To block a second closing of a circuit breaker, a 3 mm steel lever swings 4° on a fixed axle and props up another lever 104 mm above it, with about 60 N; this part is its bearing and also carries its return spring. Counted from the side of a latch on the same axle, the 11.93 mm journal ends at a shoulder at 16.6 mm, the lever with its 15 mm bore must stand at 4 to 7 mm, clear of a link on the latch, and the torsion spring, 19 mm inside, lies beyond it from 8 to 13.7 mm. There are 1,500 to make a year, for greased service at -25 to +40 °C over 10,000 operations.

A lever 3 mm thick can't guide itself at 104 mm reach. With 0.07 mm of play, its tip could wander 0.07 × 104 / 3 = 2.4 mm; on a bush 16.4 mm long this falls to 0.4 mm. The length also fills the space between latch and shoulder, less 0.2 mm of play.

It is turned from CuSn12, which runs well on a greased steel axle. The pressure is only 60 / (12 × 16.4) = 0.3 MPa.

The lever is pressed on a 15.03 mm seat, up to a 17 mm shoulder that fixes its place. The seat continues 3.9 mm past the lever towards the latch and keeps the link's space open. The 17 mm part is the spring's arbor, 8 mm long, with 1 mm of room all round under the coils. A 22 mm rim at its end stops the coils from walking off.

The model, in FreeCAD:

```python
"""Interlock bush. It lies along x, and the side of the latch, from which the brief counts, is at x = -11.5."""

import FreeCAD as App
import Part
from FreeCAD import Vector

PRESS = 0.03  # on a pressed seat
END_PLAY = 0.2
LEAD_IN, EDGE = 0.5, 0.3  # chamfers round the bush's ends, and at the mouths of its bore
CLOSING_BUSH = (12, 14, 10, 0.6)
CLOSING_X = (-21.5, -11.5)
INTERLOCK_X = (-7.5, -4.5)
INTERLOCK_SEAT, INTERLOCK_ARBOR, INTERLOCK_RIM = 15, (17, 3.5), (22, 5)  # of its bush: diameters, and where they end


def stepped(start, *steps, hole):
    """Half the section of a turned piece on the x axis; a step is its diameter and the x at which it ends."""
    corners, x = [], start
    for d, end in steps:
        corners += [(x, d / 2), (end, d / 2)]
        x = end
    first, last = corners[0][1], corners[-1][1]
    corners = [
        (start + EDGE, hole / 2),
        (start, hole / 2 + EDGE),
        (start, first - LEAD_IN),
        (start + LEAD_IN, first),
        *corners[1:-1],
        (x - LEAD_IN, last),
        (x, last - LEAD_IN),
        (x, hole / 2 + EDGE),
        (x - EDGE, hole / 2),
    ]
    points = [Vector(px, py, 0) for px, py in corners]
    return Part.Face(Part.makePolygon(points + points[:1]))


section = stepped(CLOSING_X[1] + END_PLAY / 2, (INTERLOCK_SEAT + PRESS, INTERLOCK_X[1]), INTERLOCK_ARBOR, INTERLOCK_RIM, hole=CLOSING_BUSH[0])
bush = section.revolve(Vector(0, 0, 0), Vector(1, 0, 0), 360)

result = bush
Part.show(result)
```
